- Closes the far end of a robot's hand, and carries a suction cup and a round peg.
- Datum: the hand's axis; y to the left, z up, away from the jaws.
- Hand body: a 60 mm square tube, with M4 threads in its end at y, z = ±24.5.
- Suction cup: on a stem along the axis, with a male M10 × 1 thread 8 mm long.
- Peg: 26 across and 50 long, hanging down from z = 8 on an axis at y = 52. An M5 screw runs up through it and stands out 10 mm at the top.
- Load: 49 N in any direction at the peg's lower end.
- The plate comes off to reach the screws that hold the hand to the robot.
- Hot steam, broth and detergent.
- 3000 wanted a year.

A flat plate does all of this, if it is thick enough for the threads. Ten millimetres takes the stem's 8 mm thread. It also leaves 2.5 mm of metal on each side of the peg's M5 thread, which is tapped up into the plate's edge.

The outline is the tube's 60 mm square with an ear at the left. The ear is 16 high, from z = 8 to 24, so the 10 mm of screw end in solid metal. It reaches to y = 62, 10 mm past the peg's axis. With 49 N along the hand at the peg's end, the ear is twisted by 49 N × 58 mm = 2.8 N m, which is about 8 MPa in a 16 × 10 section.

The outline and through holes are laser cut from 6061-T6 plate. The middle hole is cut at 8 mm, then drilled to 9 and tapped M10 × 1; cut at the 10 mm that the model shows, it would leave the stem no thread to hold. The edge thread is drilled and tapped in a jig, and the piece is tumbled and anodised. Four corner screws let it off quickly.

The model, in CadQuery:

```python
"""Hand end plate. X is the hand's y and Y its z, so RIGHT points down on the hand; Z runs out from the tube's end, through the plate.
Threads are drawn at their outside diameter."""

import cadquery as cq

PITCH = {3: 0.5, 4: 0.7, 5: 0.8, 6: 1, 8: 1.25, 10: 1, 12: 1}  # M10 x 1 and M12 x 1 are the threads of air fittings and sockets
CLEAR = {3: 3.4, 4: 4.5, 5: 5.5, 6: 6.6, 10: 11}
HAND = 60
BAR_T = 10
PEG_Y = 52
HAND_CORNERS = [(u * (HAND / 2 - 5.5), v * (HAND / 2 - 5.5)) for u in (1, -1) for v in (1, -1)]
PEG_ROOT = 8

# x, y and radius of each corner
corners = [
    (-HAND / 2, -HAND / 2, 2),
    (HAND / 2, -HAND / 2, 2),
    (HAND / 2, PEG_ROOT, 3),
    (PEG_Y + 10, PEG_ROOT, 2),
    (PEG_Y + 10, PEG_ROOT + 16, 4),
    (HAND / 2, PEG_ROOT + 16, 2),
    (HAND / 2, HAND / 2, 2),
    (-HAND / 2, HAND / 2, 2),
]

plate = cq.Workplane("XY").polyline([(u, v) for u, v, r in corners]).close().extrude(BAR_T)
for u, v, r in corners:
    plate = plate.edges(cq.selectors.NearestToPointSelector((u, v, BAR_T / 2))).fillet(r)

plate = (
    plate.faces(">Z").workplane(origin=(0, 0, 0))
    .pushPoints(HAND_CORNERS).hole(CLEAR[4])
    .pushPoints([(0, 0)]).hole(10)
)

# The peg's thread, with its core drilled two pitches deeper
d, depth = 5, 11.5
peg_face = cq.Workplane("XZ", origin=(PEG_Y, PEG_ROOT, BAR_T / 2))
thread = peg_face.circle(d / 2).extrude(-depth)
core = peg_face.circle((d - PITCH[d]) / 2).extrude(-depth - 2 * PITCH[d])

result = plate.cut(thread).cut(core)
```
